The left flank of the robot needs a cover over the steering servos and electronics, one per robot, 20 a year. Take x forward from under the roof's middle, z from the ground.

It lies on two flat ears of a welded frame, both at y = 250 mm. M5 threads are at (−305, 523), (−261, 548), (−224, 548) and (−311, 300) on the rear ear, and at (455, 520), (415, 548), (384, 548) and (471, 360) on the front one. The frame's length may vary by 1.5 mm either way. A stop button's bracket shares the screws at (−261, 548) and (−224, 548). Its lead passes at (−200, 480) in a grommet for a 20 mm hole.

Below z = 200 the wheels swing outward past the cover. The battery's tray hangs between the wheels. It is let down by a grip on each side, near x = 135 and z = 298, which hands must reach, and slides out between them. The roof begins at z = 620. Expect rain, sun and passing hands.

At this volume a flat sheet with one fold is the cheap answer: 2 mm 5052, laser-cut, folded, brushed and powder coated white.

The face runs from x = −358 to a rounded point near 587. Its lower edge is at z = 274, well above the swinging wheels, with a cut-out up to 360 between them. That is 62 mm above the battery tray's grip, so a hand gets in to it. A plain sheet this long would drum and wave along its top. So the upper edge is creased at 563 and leans inward, 30 mm in and 25 mm up, which stiffens it and covers part of the gap beside the body's lid.

The rear screws go through round 5.5 mm holes and set the cover's place. The front ones have slots, 1.5 mm longer each way, that take up the frame's length. The stop button's bracket clamps over two of the rear holes, so a press on the button goes through the screws to the frame. The lead has its 20 mm hole.

The model, in build123d:

```python
"""Side cover left, mirrored from the right one. x and z are the brief's; the inner face lies on y = 0, which is y = 250 on the robot."""

import math
from build123d import *

UP, DOWN, AHEAD, BACK, LEFT, RIGHT = (Vector(v) for v in ((0, 0, 1), (0, 0, -1), (1, 0, 0), (-1, 0, 0), (0, 1, 0), (0, -1, 0)))
THIN = 1.5
SHEET = 2
WALL = 3
PLATE = 5
BEND_RADIUS = {THIN: 2, SHEET: 2, WALL: 4, PLATE: 7, 6: 8}
CLEAR = {3: 3.4, 4: 4.5, 5: 5.5, 6: 6.6, 8: 9, 12: 13.5}
GROMMET_HOLE = 20
EDGE = 0.3
COVER_FOOT, COVER_ARCH, COVER_CREASE, COVER_TOP, COVER_LEAN = 274, 360, 563, 588, 30
COVER_OUTLINE = [(-358, COVER_FOOT, 12), (-79, COVER_FOOT, 3), (-71, COVER_ARCH, 3), (190, COVER_ARCH, 3), (277, COVER_FOOT, 3), (443, COVER_FOOT, 5), (598, 428, 22),
                 (438, COVER_CREASE, 0), (-275, COVER_CREASE, 0), (-358, 512, 8)]
COVER_SCREWS_REAR = [(-305, 523), (-261, 548), (-224, 548), (-311, 300)]
COVER_SCREWS_FRONT = [(455, 520), (415, 548), (384, 548), (471, 360)]
STOP_GROMMETS = (-62, 470), (-200, 480)  # only the second, (x, z), is in this cover


def outline(corners):
    """A face through the corners (x, y) or (x, y, radius)."""
    with BuildSketch() as shape:
        Polygon(*[tuple(c[:2]) for c in corners], align=None)
        for x, y, radius in (c for c in corners if len(c) > 2 and c[2]):
            fillet(shape.vertices().sort_by_distance((x, y, 0))[0], radius)
    return shape.sketch


def oblong(x0, x1, y0, y1, radius=0):
    return outline([(x0, y0, radius), (x1, y0, radius), (x1, y1, radius), (x0, y1, radius)])


def discs(points, d):
    with BuildSketch() as shape:
        with Locations(*points):
            Circle(d / 2)
    return shape.sketch


def slot(a, b, width):
    with BuildSketch() as shape:
        SlotCenterPoint(((a[0] + b[0]) / 2, (a[1] + b[1]) / 2), b, width)
    return shape.sketch


def pad(sketch, start, end, plane=Plane.XY, mode=Mode.ADD):
    """Extrudes a sketch from start to end along the plane's normal."""
    extrude(plane.offset(min(start, end)) * sketch, amount=abs(end - start), dir=plane.z_dir, mode=mode)


def pocket(sketch, start, end, plane=Plane.XY):
    pad(sketch, start, end, plane, Mode.SUBTRACT)


def holes(points, d, start, end, plane=Plane.XY):
    pocket(discs(points, d), start, end, plane)


def sides_of(ring):
    return list(zip(ring, ring[1:] + ring[:1]))


def common_side(one, other):
    """The sides of two facets that lie on one another, and whether they run the same way."""
    for i, (a, b) in enumerate(sides_of(one)):
        way = (b - a).normalized()
        for j, (c, d) in enumerate(sides_of(other)):
            ends = sorted(((c - a).dot(way), (d - a).dot(way)))
            if max((c - a).cross(way).length, (d - a).cross(way).length) < 1e-4 and min(ends[1], (b - a).length) - max(ends[0], 0) > 1:
                return i, j, (d - c).dot(way) > 0


def folded(facets, t, out, radius=None, seam=0.3, relief=1.5, edge=0):
    """Sheet metal. Facets are corners (x, y, z) or (x, y, z, radius) on the face that looks toward out; each is bent from the first earlier one that it meets, and keeps a seam to the others.
    The cut edges of its outline are broken by edge, on both faces."""
    r, facets = radius or BEND_RADIUS[t], [list(f) for f in facets]
    ring = lambda k: [Vector(*c[:3]) for c in facets[k]]
    normal = lambda k: sum((a.cross(b) for a, b in sides_of(ring(k))), Vector()).normalized()
    if normal(0).dot(Vector(out)) < 0:
        facets[0].reverse()
    setback, bends = {}, []
    for k in range(1, len(facets)):
        neighbours = [n for n in range(k) if common_side(ring(n), ring(k))]
        if common_side(ring(neighbours[0]), ring(k))[2]:
            facets[k].reverse()
        for n in neighbours:
            i, j, _ = common_side(ring(n), ring(k))
            a, b = sides_of(ring(n))[i]
            angle, convex = normal(n).get_angle(normal(k)), normal(k).dot((b - a).cross(normal(n))) > 0
            half = math.tan(math.radians(angle / 2))
            setback[n, i] = setback[k, j] = (r + t * convex) * half if n == neighbours[0] else t * convex * half + seam
            if n == neighbours[0]:
                bends.append(((n, i), (k, j), angle, convex))
    bent, spans = {side for bend in bends for side in bend[:2]}, {}
    for k in range(len(facets)):
        n, points, corners = normal(k), ring(k), []
        ways = [(b - a).normalized() for a, b in sides_of(points)]
        plane = Plane(points[0], x_dir=ways[0], z_dir=n)
        for i, p in enumerate(points):
            h = (i - 1) % len(points)
            p += (ways[i] * setback.get((k, h), 0) - ways[h] * setback.get((k, i), 0)) / ways[h].cross(ways[i]).dot(n)
            ends = [p - ways[h] * relief, p + ways[i] * relief] if {(k, h), (k, i)} <= bent else [p]
            spans.setdefault((k, h), []).append(ends[0])
            spans.setdefault((k, i), []).append(ends[-1])
            corners += [(*tuple(plane.to_local_coords(e))[:2], *facets[k][i][3:]) for e in ends]
        facet = extrude(plane * outline(corners), amount=t, dir=-n, mode=Mode.PRIVATE).solid()
        if edge:
            roots = [Edge.make_line(*(p - n * depth for p in spans[side])) for side in bent if side[0] == k for depth in (0, t)]
            facet = facet.chamfer(edge, None, [e for face in facet.faces().filter_by(plane) for e in face.edges() if all(root.distance_to(e @ 0.5) > 1e-4 for root in roots)])
        add(facet)
    for parent, child, angle, convex in bends:
        n, (a, b), root = normal(parent[0]), sides_of(ring(parent[0]))[parent[1]], spans[parent][0]
        way = (b - a).normalized()
        reach = [sorted((p - root).dot(way) for p in spans[side]) for side in (parent, child)]
        section = oblong(max(e[0] for e in reach), min(e[1] for e in reach), -t, 0).face()
        if edge and round(angle) == 90:  # the short ends of the other bends are drawn square
            section = section.chamfer_2d(edge, edge, section.vertices())
        revolve(Plane(root, x_dir=way, z_dir=way.cross(n)) * section, Axis(root - n * (r + t), way) if convex else Axis(root + n * r, -way), angle)


def make_side_cover_right(edge=EDGE):
    """Its inner face lies on y = 0."""
    y, (front, rear) = -SHEET, [x for x, z, _ in COVER_OUTLINE if z == COVER_CREASE]
    face = [(x, y, z, r) for x, z, r in COVER_OUTLINE]
    flange = [(rear, y, COVER_CREASE), (front, y, COVER_CREASE), (front - 30, y + COVER_LEAN, COVER_TOP, 4), (rear + 25, y + COVER_LEAN, COVER_TOP, 4)]
    with BuildPart() as cover:
        folded([face, flange], SHEET, RIGHT, edge=edge)
        holes(COVER_SCREWS_REAR, CLEAR[5], -SHEET, SHEET, Plane.XZ)
        for x, z in COVER_SCREWS_FRONT:  # slots take up the welded frame's length
            pocket(slot((x - 1.5, z), (x + 1.5, z), CLEAR[5]), -SHEET, SHEET, Plane.XZ)
    return cover.part


edge = EDGE

with BuildPart() as cover:
    add(mirror(make_side_cover_right(edge), Plane.XZ, mode=Mode.PRIVATE))
    holes([STOP_GROMMETS[1]], GROMMET_HOLE, -SHEET, SHEET, Plane.XZ)

result = cover.part
```
